This is the turntable that steers one drive wheel of the robot. Four a year.

Datum: the steering axis, and the lower face of its bearing as z = 0. The bearing's bore is 90 mm, from z = 0 to 8, in an inner ring 98 mm across. The wheel is 100 mm in diameter and 38 mm wide, centred on the axis, with its top at z = 15. It hangs in two 8 mm plates, 52 mm apart inside, whose top edges lie at z = 0, reach out to x = ±33 and have M4 threads at (±20, ±30).

A 15 mm wide, 5 mm pitch toothed belt, centred at z = 20.5, comes from a 16-tooth flanged pulley that carries 4 N m. With 10 % lost I want 12 N m of steering. The faces of the nearest fixed posts are 54 mm from the axis. At one of the four wheels a strut's foot, whose flange ends at z = 18, comes to 50.8 mm. A vertical drive shaft passes at (0, 30) in two 8 x 16 x 5 mm bearings, with a gear above from z = 29. An 8 mm post is pressed into the middle. In a knock the wheel pushes up with 300 N.

Height is short, so I make pulley, bearing spigot and wheel housing one piece of 6061. It is turned first, then milled from below and from above.

Torque asks for at least 54 teeth. I take 60, which gives 13.5 N m. At about 94 mm across, the belt on it still clears the posts by 5 mm, and the strut's foot by 2 mm. The belt needs no flanges here, as the small pulley has them.

The spigot is 90 mm across, with a 96 mm shoulder on top of the bearing's inner ring, which keeps the turntable from dropping. The wheel's push goes into the ring from below, through the plates: their four outer corners reach 2.4 mm under it. They bear on about 23 mm² in all, so 300 N presses with only 13 N/mm². A pocket 76 x 41 mm reaches up to z = 18. That leaves 3 mm over the wheel and 1.5 mm on each side.

The 10 mm roof over it carries the post, and four windows lighten it. The drive shaft's bearings sit at the lower and upper faces, as far apart as the 28 mm height allows. The M4 screws come from above with sunk heads, clear of the gear.

The part in build123d (millimetres):

```python
"""Turret pulley."""

from functools import cache
from math import asin, cos, degrees, pi, radians, sin, tan
from build123d import *

WIDE = 50
CLEAR = {3: 3.4, 4: 4.5, 5: 5.5, 6: 6.6}
LEAD_IN = 0.4
SMALL_BORE = 8
SMALL_D = 16
SMALL_W = 5
PRESS = 0.02
SMALL_SEAT = SMALL_D - PRESS / 2
THIN_W = 8  # width and depth of the thin-section bearings
FINE = 1.25
BELT_PITCH = 5
PITCH_LINE = 0.57
GROOVE_D = 3.1
WIDE_BELT_W = 15


def polar(radius, angle, centre=(0, 0)):
    return centre[0] + radius * cos(radians(angle)), centre[1] + radius * sin(radians(angle))


def centres(teeth, other, module=FINE):
    return module * (teeth + other) / 2


def both(points):
    """The points and their mirror images in x."""
    return [(side * x, y) for x, y in points for side in (-1, 1)]


def pulley_radius(teeth, pitch=BELT_PITCH):
    return teeth * pitch / (2 * pi) - PITCH_LINE * pitch / BELT_PITCH


RAIL_Z = 35
RAIL_TOP = RAIL_Z + WIDE
WHEEL_W = 38
FORK_GAP, FORK_T, FORK_SCREW_X = 52, 8, 20
TURRET_BORE = 90  # thin-section bearing 90 x 106 x 8
TURRET_TOP, STEER_BELT_Z, WHEEL_ROOF, FORK_SCREW_Z = 113, 105.5, 103, 107
TURRET_BELT_FOOT = STEER_BELT_Z - WIDE_BELT_W / 2 - 0.5
SUN_TEETH = 31
PLANET_TEETH = 17
TURRET_TEETH = 60
PLANET_Y = centres(SUN_TEETH, PLANET_TEETH)
FORK_SCREWS = both([(FORK_SCREW_X, side * (FORK_GAP + FORK_T) / 2) for side in (-1, 1)])


def outline(corners):
    """A face through corners (x, y, radius)."""
    ends = []
    for before, (x, y, radius), after in zip(corners[-1:] + corners, corners, corners[1:] + corners[:1]):
        at = Vector(x, y)
        a, b = (Vector(*before[:2]) - at).normalized(), (Vector(*after[:2]) - at).normalized()
        half = radians(a.get_angle(b)) / 2
        back = radius / tan(half)
        ends.append((at + a * back, at + (a + b).normalized() * (radius / sin(half) - radius), at + b * back))
    edges = []
    for (start, middle, end), following in zip(ends, ends[1:] + ends[:1]):
        if (end - start).length > 1e-6:
            edges.append(Edge.make_three_point_arc(start, middle, end))
        if (following[0] - end).length > 1e-6:
            edges.append(Edge.make_line(end, following[0]))
    return upward(Face(Wire(edges)))


def upward(face):
    return face if face.normal_at().Z > 0 else -face


def drilled(point, way, diameter, depth):
    add(Solid.make_cylinder(diameter / 2, depth, Plane(point, z_dir=way)), mode=Mode.SUBTRACT)


def seat(point, way, diameter, depth):
    """A bearing's seat, with a lead-in."""
    drilled(point, way, diameter, depth)
    add(Solid.make_cone(diameter / 2 + LEAD_IN, diameter / 2, LEAD_IN, Plane(point, z_dir=way)), mode=Mode.SUBTRACT)


def turned(profile):
    """Revolves a profile of (radius, z) about z."""
    revolve(Face(Wire.make_polygon([(r, 0, z) for r, z in profile])), Axis.Z)


def pulley_face(teeth, pitch=BELT_PITCH):
    """The toothed section of a pulley for a round-toothed belt."""
    radius, groove, edges = pulley_radius(teeth, pitch), GROOVE_D * pitch / BELT_PITCH, []
    half = degrees(asin(groove / 2 / radius))
    for k in range(teeth):
        a, b = 360 * k / teeth, 360 * (k + 1) / teeth
        edges.append(Edge.make_three_point_arc(polar(radius, a - half), polar(radius - 0.6 * groove, a), polar(radius, a + half)))
        edges.append(Edge.make_three_point_arc(polar(radius, a + half), polar(radius, (a + b) / 2), polar(radius, b - half)))
    return upward(Face(Wire(edges)))


@cache
def make_turret():
    """The steering pulley, whose spigot stands in the main bearing. z = 0 is the floor, 85 mm below the bearing's lower face."""
    neck, belt_foot = TURRET_BORE / 2, TURRET_BELT_FOOT
    with BuildPart() as turret:
        turned([(0, RAIL_TOP), (neck - LEAD_IN, RAIL_TOP), (neck, RAIL_TOP + LEAD_IN), (neck, RAIL_TOP + THIN_W), (neck + 3, RAIL_TOP + THIN_W), (neck + 3, belt_foot), (0, belt_foot)])
        extrude(Pos(0, 0, belt_foot) * pulley_face(TURRET_TEETH), TURRET_TOP - belt_foot)
        with BuildSketch(Plane.XY.offset(RAIL_TOP)):
            RectangleRounded(76, WHEEL_W + 3, 3.5)
        extrude(amount=WHEEL_ROOF - RAIL_TOP, mode=Mode.SUBTRACT)
        with BuildSketch(Plane.XY.offset(WHEEL_ROOF)):
            for side in (-1, 1):
                add(outline([(side * 8, -17, 3.5), (side * 35, -17, 3.5), (side * 35, -2, 3.5), (side * 8, -2, 3.5)]))
                add(outline([(side * 8, 2, 3.5), (side * 35, 2, 3.5), (side * 35, 17, 3.5), (side * 8, 17, 3.5)]))
        extrude(amount=TURRET_TOP - WHEEL_ROOF, mode=Mode.SUBTRACT)
        drilled((0, 0, WHEEL_ROOF), Z, SMALL_BORE, TURRET_TOP - WHEEL_ROOF)
        for side in (-1, 1):
            drilled((0, side * PLANET_Y, RAIL_TOP), Z, SMALL_D - 3, TURRET_TOP - RAIL_TOP)
        seat((0, PLANET_Y, RAIL_TOP), Z, SMALL_SEAT, SMALL_W)
        seat((0, PLANET_Y, TURRET_TOP), -Z, SMALL_SEAT, SMALL_W)
        for x, y in FORK_SCREWS:
            drilled((x, y, RAIL_TOP), Z, CLEAR[4], TURRET_TOP - RAIL_TOP)
            drilled((x, y, FORK_SCREW_Z), Z, 8, TURRET_TOP - FORK_SCREW_Z)
    return turret.part


Z = Vector(0, 0, 1)

result = make_turret()
```
